Two safety scanners look forward from the moving carriage of a driverless reach truck. Each needs a firm mount in the gap between two upright carriage plates.

- The gap is 98.4 mm wide. The plates' front edges are level with each other and start 88 mm above the floor. One ends at 230 mm with a 12 mm rounded corner, the other at 340 mm.
- The scanner is 98 mm wide, 102 mm deep and 80 mm high, and weighs 0.7 kg. Its underside is 88 mm above the floor, and its back is level with the plates' front edges.
- The scanner's back has two M5 threads, 22 mm each side of its middle and 28 mm above its underside. Its lead leaves between them and needs a 20 mm opening.
- It must keep its aim after a 500 N knock on the scanner's front.
- 300 a year, indoors.

A plate that fills the gap is both the mount and a tie between the two carriage plates. It is 98.4 mm wide and 127 mm high, laser-cut from 9.53 mm S355, and welded along both sides from behind. A bead in front would run under the scanner's edges and tilt it. It starts level with the scanner's underside and ends 15 mm below the lower plate's top, clear of its rounded corner.

The thickness keeps the scanner's aim. A 500 N knock sideways on its front, 102 mm ahead, bends the plate with 51 N m, which gives about 51,000 / (127 x 9.53² / 6) = 27 MPa. It springs back and doesn't set.

Two 5.5 mm holes, 44 mm apart, take the M5 screws from behind. A 20 mm hole between them lets the lead go straight back, so nothing hangs out beside the scanner. The holes are drilled in a jig, because they set the scanner's height and keep it level from side to side, within 0.5 / 44, or about 0.65 degrees, of play. Where it looks is set by the plate's front face, so the plate is clamped square to the carriage for welding and the face is checked afterwards.

The model, in CadQuery:

```python
"""Carriage nose. Its lower edge is z = 0, 88 above the floor; +y points forward, and the scanner sits on the front face, y = 0."""

import cadquery as cq

T10 = 9.53
T25 = 25.4
CLEAR = {3: 3.4, 4: 4.5, 5: 5.5, 6: 6.6, 8: 9, 10: 11, 12: 13.5, 16: 17.5, 20: 21}
SHIM = 0.91
HALF_W = 635
LEG_W = 114.3
LEG_X = HALF_W - LEG_W
TRACK_D = 57.15
SCANNER_HOLES = ((-22, 28), (22, 28))
MAST_X = 285
RUN = 3
CHEEK_X = LEG_X - TRACK_D - RUN - T25
CHEEK_Z = (88, 230)
TOWER_X = MAST_X + T25 + SHIM

half = (CHEEK_X - TOWER_X - T25) / 2
height = CHEEK_Z[1] - CHEEK_Z[0] - 15

result = (
    cq.Workplane("XZ")
    .moveTo(0, height / 2)
    .rect(2 * half, height)
    .pushPoints(SCANNER_HOLES)
    .circle(CLEAR[5] / 2)
    .pushPoints([(0, 28)])
    .circle(20 / 2)
    .extrude(T10)
)
```
